Closes the gearbox of a small track drive and clamps its motor. Datum: the drive axis (z) where it crosses the joint face; x runs along the motor.

- Motor: 24.2 mm across, 18.3 mm over flats parallel to the joint face, 30.8 mm long. Front at x 14, axis at y 11.9 in the joint face. Front boss 8 mm. It gives off about 2 W. At the back a neck, 14 mm wide, leads to its encoder board, which begins at x 48.5.
- Worm: 8.2 mm across, on the motor's axis. Beyond it a ball bearing, 6 x 2.5 mm, at x −8.5 to −11, takes 21 N of thrust both ways.
- Worm wheel: 18 mm across on the drive axis, its top at z 3. It turns on a fixed 2 mm pin that ends at z 6 and needs support there.
- Case below: round chamber, 22.6 mm; holes for 2.2 mm screws at (−4.5, 21.2), (20.5, −4.8) and (38.5, 28.6).
- Peak motor torque 15 mN m.
- Neighbours begin at z 8 over the gears and z 14 over the motor.
- Grease inside, damp outside.
- 100,000 a year.

This cover keeps worm and wheel at their distance while the motor warms it, so it is moulded in PA6-GF30, with 1.6 mm walls. Only the round wall over the gears is thicker, 2.7 mm, because the spigot stands on it.

The joint face runs through the motor's axis. Cover and case each hold half of the motor, and neither needs an undercut. Two cradle ribs fit the flats with 0.02 mm of play and take the motor's torque. A half-round groove locks the bearing both ways, so the 21 N of thrust stays out of the motor.

A spigot of 22.45 mm drops into the 22.6 mm chamber and centres the cover. The pin's end sits in a 2.04 mm bore, 3 mm long. The seat's boss reaches down to z 3.2, so the wheel can rise by no more than 0.2 mm.

The roof is stepped: 6.2 mm high over the gears, 7.3 mm at the pin's seat and 11.35 mm over the motor, each within its room. Four slots, 2.4 x 16 mm, let the motor's heat out and form in the direction of draw. Three lugs, 1.5 mm thick, take the screws.

The part in CadQuery (millimetres):

```python
"""Motor cover. The brief's datum lies at (32.5, 0, 25) here; the axes point the same way."""

from math import radians, tan
import cadquery as cq

THIN_WALL = 1.6
DRAFT, SLIM = 1.0, 0.6  # degrees on walls and bosses, and in the motor's bay with its ribs
LEAD_IN = 0.3
SMALL_CLEAR = 2.6
SMALL_BOSS = 4.8
VENT_W = 2.4
WHEEL_X = 32.5
HOOD_X = 54.0
HOOD_TOP = 21.5
HOOD_BOTTOM = -12.7
HOOD_WEB = 1.5
WORM_MODULE = 0.6
WORM_WHEEL_TEETH = 28
WORM_D = 7.0
WORM_Y = (WORM_MODULE * WORM_WHEEL_TEETH + WORM_D) / 2
END_PLAY = 0.2
WORM_WHEEL_W = 6.0
GEAR_SPLIT, RING_D, CHAMBER_D, GEAR_CEILING = 25.0, 25.6, 22.6, 29.6
TUNNEL = (25.0, 44.7, 7.0, 16.8)  # room round the worm
TAIL_X = 24.0
TAIL_D = 6.0
TAIL_W = 2.5
TAIL_SHOULDER = 5.0
GEAR_PIN_D = 2.0
GEAR_PIN_L = 45.0
GEAR_PIN_Z = -14.0
MOTOR_X = 46.5
MOTOR_D = 24.2
MOTOR_FLATS = 18.3
MOTOR_L = 30.8
MOTOR_BOSS = 8.0
MOTOR_TAIL_D = 16.0
CRADLE_X = (52.0, 68.0)
MOTOR_VENTS_X, MOTOR_VENT_L = (56.0, 60.0, 64.0, 73.0), 16.0
COVER_SCREWS = ((28.0, 21.2, 90), (53.0, -4.8, -90), (71.0, 28.6, 90))  # place, and the way that its lug points


def lean(height, draft=DRAFT):
    return abs(height) * tan(radians(draft))


def span(x0, x1, y0, y1, z0, z1, draft=0, grow=0):
    """A block from z0 up to z1; its walls lean in by the draft on the way."""
    return (
        cq.Workplane("XY", origin=((x0 + x1) / 2, (y0 + y1) / 2, z0))
        .rect(x1 - x0 + 2 * grow, y1 - y0 + 2 * grow)
        .extrude(z1 - z0, taper=draft)
    )


def turned(profile):
    """Revolves a profile of (radius, z) about the wheel's upright axis."""
    return (
        cq.Workplane("XZ", origin=(WHEEL_X, 0, 0))
        .polyline(profile)
        .close()
        .revolve(360, (0, 0, 0), (0, 1, 0))
    )


def disc(diameter, z0, z1, draft=0):
    """A disc on the wheel's axis: it has the diameter at z0 and leans in towards z1."""
    r = diameter / 2
    return turned([(0, z0), (r, z0), (r - lean(z1 - z0, draft), z1), (0, z1)])


def boss(z0, z1, diameter, draft=SLIM):
    """A drafted boss: it has the diameter at z1 and is wider at z0."""
    return disc(diameter + 2 * lean(z1 - z0, draft), z0, z1, draft)


def ear(at, angle, width, reach):
    """A round-ended lug with its centre at a screw; it points along the angle and reaches back into its wall."""
    return (
        cq.Workplane("XY")
        .moveTo(-reach, -width / 2)
        .lineTo(0, -width / 2)
        .threePointArc((width / 2, 0), (0, width / 2))
        .lineTo(-reach, width / 2)
        .close()
        .extrude(HOOD_WEB)
        .rotate((0, 0, 0), (0, 0, 1), angle)
        .translate((*at, GEAR_SPLIT))
    )


def motor_plane(x):
    return cq.Workplane("YZ", origin=(x, WORM_Y, GEAR_SPLIT))


COVER_POINTS = [screw[:2] for screw in COVER_SCREWS]
MOTOR_BAY = (MOTOR_X - 0.1, MOTOR_X + MOTOR_L + 0.1, WORM_Y - MOTOR_D / 2 - 0.3, WORM_Y + MOTOR_D / 2 + 0.3)
TAIL_CASE = (TAIL_X - TAIL_W - 1, TUNNEL[0] - THIN_WALL, WORM_Y - TAIL_D / 2, WORM_Y + TAIL_D / 2)


def gear_case():
    """The wheel's ring, trimmed to the outline of the track's housing, and the case round the worm."""
    top = GEAR_CEILING + THIN_WALL
    hood = span(-HOOD_X, HOOD_X, HOOD_BOTTOM, HOOD_TOP, GEAR_SPLIT, top, DRAFT)
    worm = span(TUNNEL[0] - THIN_WALL, MOTOR_X, TUNNEL[2] - THIN_WALL, TUNNEL[3] + THIN_WALL, GEAR_SPLIT, top, DRAFT)
    return disc(RING_D, GEAR_SPLIT, top, DRAFT).intersect(hood).union(worm)


def motor_seat(body, floor):
    """Bay and cradle ribs that hold the motor by its flats, notches for its boss and its end cap, and the groove for the worm's bearing."""
    bay = span(*MOTOR_BAY, GEAR_SPLIT, floor, SLIM)
    root = THIN_WALL / 2
    tip = root - lean(floor - GEAR_SPLIT, SLIM)
    for x in CRADLE_X:
        rib = (
            cq.Workplane("XZ", origin=(x, WORM_Y, 0))
            .polyline([(-tip, GEAR_SPLIT), (tip, GEAR_SPLIT), (root, floor), (-root, floor)])
            .close()
            .extrude(MOTOR_D, both=True)
        )
        bay = bay.cut(rib)
    motor = (
        motor_plane(MOTOR_X + 1)
        .circle(MOTOR_D / 2 + 0.02)
        .extrude(MOTOR_L - 2)
        .intersect(motor_plane(MOTOR_X + 1).rect(2 * MOTOR_D, MOTOR_FLATS + 0.04).extrude(MOTOR_L - 2))
    )
    return (
        body.cut(bay)
        .cut(motor)
        .cut(motor_plane(TUNNEL[1] - 0.5).circle(MOTOR_BOSS / 2 + 0.03).extrude(3))
        .cut(motor_plane(MOTOR_X + MOTOR_L - 1).circle(MOTOR_TAIL_D / 2).extrude(4))
        .cut(motor_plane(TAIL_X + 0.05).circle(TAIL_D / 2 + 0.02).extrude(-TAIL_W - 0.1))
        .cut(motor_plane(TAIL_X - TAIL_W - 1).circle(TAIL_SHOULDER / 2).extrude(TAIL_W + 3))
    )


def make_motor_cover():
    motor_ceiling = GEAR_SPLIT + MOTOR_FLATS / 2 + 0.6
    hub_z = GEAR_SPLIT + WORM_WHEEL_W / 2 + END_PLAY
    pin_end = GEAR_PIN_Z + GEAR_PIN_L + END_PLAY

    cover = (
        gear_case()
        .union(span(*MOTOR_BAY, GEAR_SPLIT, motor_ceiling + THIN_WALL, DRAFT, grow=THIN_WALL + 0.1))
        .union(span(*TAIL_CASE, GEAR_SPLIT, GEAR_CEILING, DRAFT, grow=THIN_WALL))
    )
    for x, y, angle in COVER_SCREWS:
        cover = cover.union(ear((x, y), angle, SMALL_BOSS + 0.2, 4))

    spigot = disc(CHAMBER_D - 0.15, GEAR_SPLIT - 1, GEAR_SPLIT).cut(
        span(0, 2 * WHEEL_X, TUNNEL[2] - 1, RING_D, GEAR_SPLIT - 1, GEAR_SPLIT)
    )
    cover = (
        cover.union(spigot)
        .cut(disc(CHAMBER_D - 2.4, GEAR_SPLIT - 1, GEAR_CEILING, DRAFT))
        .cut(span(*TUNNEL, GEAR_SPLIT - 1, GEAR_CEILING, DRAFT))
    )
    cover = motor_seat(cover, motor_ceiling)

    for x in MOTOR_VENTS_X:
        vent = (
            cq.Workplane("XY", origin=(x, WORM_Y, motor_ceiling))
            .rect(VENT_W, MOTOR_VENT_L)
            .extrude(THIN_WALL)
            .edges("|Z")
            .fillet(1)
        )
        cover = cover.cut(vent)

    r = GEAR_PIN_D / 2 + 0.02
    pin_hole = turned([(0, hub_z), (r + LEAD_IN, hub_z), (r, hub_z + LEAD_IN), (r, pin_end), (0, pin_end)])
    screw_holes = (
        cq.Workplane("XY", origin=(0, 0, GEAR_SPLIT))
        .pushPoints(COVER_POINTS)
        .circle(SMALL_CLEAR / 2)
        .extrude(HOOD_WEB)
    )
    return (
        cover.union(boss(GEAR_CEILING, hub_z, GEAR_PIN_D + 3, DRAFT))
        .union(boss(GEAR_CEILING + THIN_WALL, pin_end + 1.1, GEAR_PIN_D + 3, DRAFT))
        .cut(pin_hole)
        .cut(screw_holes)
    )


result = make_motor_cover()
```
